Design the 170 mm tyre of a hoverboard whose wheel contains its motor. Measured from the tyre's middle plane, the hub's drum runs from -19 to 19 mm and tapers from 123.8 mm to 125 mm in diameter. At both ends a rim 133 mm across closes on the tyre, one fixed and one screwed on. Six screw lobes, 8.2 mm across and slightly thicker toward the fixed rim, lie on a radius of 61 mm and stand out of the drum. The fender leaves room for 182 mm in diameter and 50 mm in width. Each tyre bears 1500 N over kerbs and 15 N m of drive, on dry and damp pavement, and scrubs when the board spins on the spot. We need 200,000 a year.

Only about 23 mm is left between drum and tread. That is little depth for air, and a puncture would stop the rider, so the tyre is solid natural rubber, pressed in a mould.

Its bore is 122.8 mm, so it is stretched over the drum. The seats for the two rims are 38.6 mm apart and are squeezed into 38 mm when the second rim is screwed on. Six recesses fit over the screw lobes and key the tyre against the drive torque, so it needs no glue.

It is 44 mm wide, which leaves 3 mm to the fender on each side. The crown falls by 5.6 mm toward the edges, into 7 mm shoulders, so a narrower strip scrubs in a turn on the spot. On each side 56 cross grooves, 1.7 mm wide and 1.4 mm deep, give edges against the driving direction and let water out. Short sipes lie between them.

CAD program (CadQuery, mm):

```python
"""Tyre."""

import math
import cadquery as cq

TYRE_R = 85
TYRE_HALF, CROWN_DROP, BEAD_Z, RIM_R, DRUM_R = 22, 5.6, 19, 66.5, 62
SHOULDER, SIDEWALL_RINGS = 7, (68.4, 71.8, 73.8)
GROOVES, GROOVE_WIDTH, GROOVE_DEPTH, NOTCHES = 56, 1.7, 1.4, (4, 12)
COVER_SCREW_R = 61
COVER_SCREWS = 6
LOBE_D = 8.2
TYRE_STRETCH, TYRE_BEAD = 0.6, BEAD_Z + 0.3  # the tyre is stretched on, and squeezed between flange and cover


def turned(profile):
    """A round body about z from (radius, z) corners."""
    return cq.Workplane("XZ").polyline(profile).close().revolve(360, (0, 0, 0), (0, 1, 0))


def tyre_body(depth=0.0):
    """The smooth tyre, or the floor of its grooves."""
    side = TYRE_HALF - depth
    edge, bore = TYRE_R - CROWN_DROP - depth, DRUM_R - TYRE_STRETCH - depth
    profile = (
        cq.Sketch()
        .arc((edge, -side), (TYRE_R - depth, 0), (edge, side))
        .segment((edge, side), (bore, side))
        .segment((bore, side), (bore, -side))
        .segment((bore, -side), (edge, -side))
        .assemble(tag="profile")
        .vertices(">X", tag="profile")
        .fillet(SHOULDER - depth)
    )
    return cq.Workplane("XZ").placeSketch(profile).revolve(360, (0, 0, 0), (0, 1, 0))


def pyramid(base, tip):
    """A solid with flat sides from the corners of its base to its tip."""
    base, tip = [cq.Vector(*p) for p in base], cq.Vector(*tip)
    outlines = [base] + [[a, b, tip] for a, b in zip(base, base[1:] + base[:1])]
    faces = [cq.Face.makeFromWires(cq.Wire.makePolygon(points, close=True)) for points in outlines]
    return cq.Solid.makeSolid(cq.Shell.makeShell(faces))


def tread_pitch():
    """The grooves of one pitch: on each side a long one with two pointed cross notches, and a short sipe."""
    pitch, half = 360 / GROOVES, GROOVE_WIDTH / 2
    floor = tyre_body(GROOVE_DEPTH).rotate((0, 0, 0), (0, 0, 1), 180)
    groove = (
        cq.Workplane("XY")
        .box(11, GROOVE_WIDTH, TYRE_HALF + 1 - 1.2, centered=(False, True, False))
        .translate((TYRE_R - 9, 0, 1.2))
    )
    for z in NOTCHES:
        surface = TYRE_R - CROWN_DROP * (z / TYRE_HALF) ** 2
        mouth = [(surface + 0.5, y, z + dz) for y, dz in ((3.4, 0), (0, 1.7), (-3.4, 0), (0, -1.7))]
        groove = groove.union(cq.Workplane(obj=pyramid(mouth, (surface - 1.7, 0, z))))
    groove = groove.cut(floor)
    sipe = (
        cq.Workplane("YZ", origin=(TYRE_R - 9, 0, 0))
        .polyline([(-half, TYRE_HALF + 1), (-half, 15.5), (0, 14.8), (half, 15.5), (half, TYRE_HALF + 1)])
        .close()
        .extrude(11)
        .cut(floor)
        .rotate((0, 0, 0), (0, 0, 1), pitch / 2)
    )
    cuts = []
    for cut in (groove, sipe):
        cuts.append(cut.rotate((0, 0, 0), (0, 0, 1), pitch / 4).val())
        cuts.append(cut.rotate((0, 0, 0), (1, 0, 0), 180).rotate((0, 0, 0), (0, 0, 1), -pitch / 4).val())
    return cuts


tyre = tyre_body()
for side in (1, -1):  # seats for the hub's flange and the cover, and the rings on each sidewall
    tyre = tyre.cut(turned([(0, side * TYRE_BEAD), (RIM_R + 0.1, side * TYRE_BEAD), (RIM_R + 0.3, side * (TYRE_HALF + 1)), (0, side * (TYRE_HALF + 1))]))
    for r in SIDEWALL_RINGS:
        tyre = tyre.cut(turned([(r + dr, side * (TYRE_HALF + dz)) for dr, dz in ((-0.6, 0.1), (-0.25, -0.4), (0.25, -0.4), (0.6, 0.1))]))
tyre = tyre.cut(turned([(TYRE_R + 0.1, -0.4), (TYRE_R - 0.3, 0), (TYRE_R + 0.1, 0.4)]))  # the seam round the crown

# the hub's screw lobes key it
lobe = cq.Solid.makeCone(LOBE_D / 2, LOBE_D / 2 + 2 * TYRE_BEAD * math.tan(math.radians(0.8)), 2 * TYRE_BEAD)
lobes = (
    cq.Workplane("XY", origin=(0, 0, -TYRE_BEAD))
    .polarArray(COVER_SCREW_R, 180 / COVER_SCREWS, 360, COVER_SCREWS, rotate=False)
    .eachpoint(lambda loc: lobe.moved(loc), True)
)
tyre = tyre.cut(lobes)

cuts = tread_pitch()
turns = [cq.Location(cq.Vector(0, 0, 0), cq.Vector(0, 0, 1), 360 * k / GROOVES) for k in range(GROOVES)]
tyre = tyre.cut(cq.Workplane("XY").newObject([cut.moved(turn) for turn in turns for cut in cuts]))

result = tyre
```
